- Fixes a rinse cup to the floor of a drip tray, so that it can be centred under a needle and taken out from above.
- Datum: the cup's axis; y to the cup's own rear. Cup, plate and studs stand turned 20° from the machine's rear, clockwise from above.
- Cup: 27 mm across, flat base with two M4 threads 8 mm deep, at y ±8 mm.
- Tray: flat floor with two upright M4 studs, 8 mm long, at x ±10, y -20 mm. Their nuts have 9 mm washers.
- Adjustment needed: at least 0.7 mm in every direction.
- Nothing may stand out below, since the part lies flat on the tray.
- Load: 28 N straight down at each cleaning, about 95 N if the needle lands on the cup's rim and its drive stalls.
- Wet with acetone and similar solvents.
- 150 a year.

The cup is screwed to the plate from below, and the plate to the tray from above. So the cup can be set or removed without reaching under the tray.

Thickness follows from the screws. M4 countersunk heads need a 9 mm sink, which is 2.25 mm deep over a 4.5 mm hole. A 2 mm plate would be cut right through; 3 mm keeps 0.75 mm of land and a flat underside.

The two stud holes are 5.5 mm. On 4 mm studs that allows 0.75 mm each way for centring, and the 9 mm washers still cover them. The plate reaches 26 mm forward, which puts the nuts clear of the cup. At the rear it is rounded to a 16 mm radius round the cup.

The load only presses the plate onto the tray, so strength is no issue. It is laser-cut from 304 for the solvents, then drilled and countersunk.

The part in CadQuery (millimetres):

```python
"""Cup foot."""

import cadquery as cq

CLEAR = {2.5: 2.9, 3: 3.4, 4: 4.5, 6: 6.6}  # clearance holes for metric screws, by thread size
HEAVY = 3
SINK = {3: 6.72, 4: 9}
CUP_SCREW_Y = 8
CUP_FOOT, CUP_FOOT_STUDS, CUP_FOOT_HOLE = (16, -26), [(-10, -20), (10, -20)], 5.5  # the cup is set under the needle, and taken out, from above

CUP_SCREWS = [(0, -CUP_SCREW_Y), (0, CUP_SCREW_Y)]

half, front = CUP_FOOT
foot = (
    cq.Workplane("XY")
    .moveTo(-half, front)
    .lineTo(half, front)
    .lineTo(half, 0)
    .threePointArc((0, half), (-half, 0))
    .close()
    .extrude(HEAVY)
    .edges("|Z and <Y")
    .fillet(4)
)
foot = foot.faces(">Z").workplane(origin=(0, 0, 0)).pushPoints(CUP_FOOT_STUDS).hole(CUP_FOOT_HOLE)
foot = foot.faces("<Z").workplane(origin=(0, 0, 0)).pushPoints(CUP_SCREWS).cskHole(CLEAR[4], SINK[4], 90)

result = foot
```
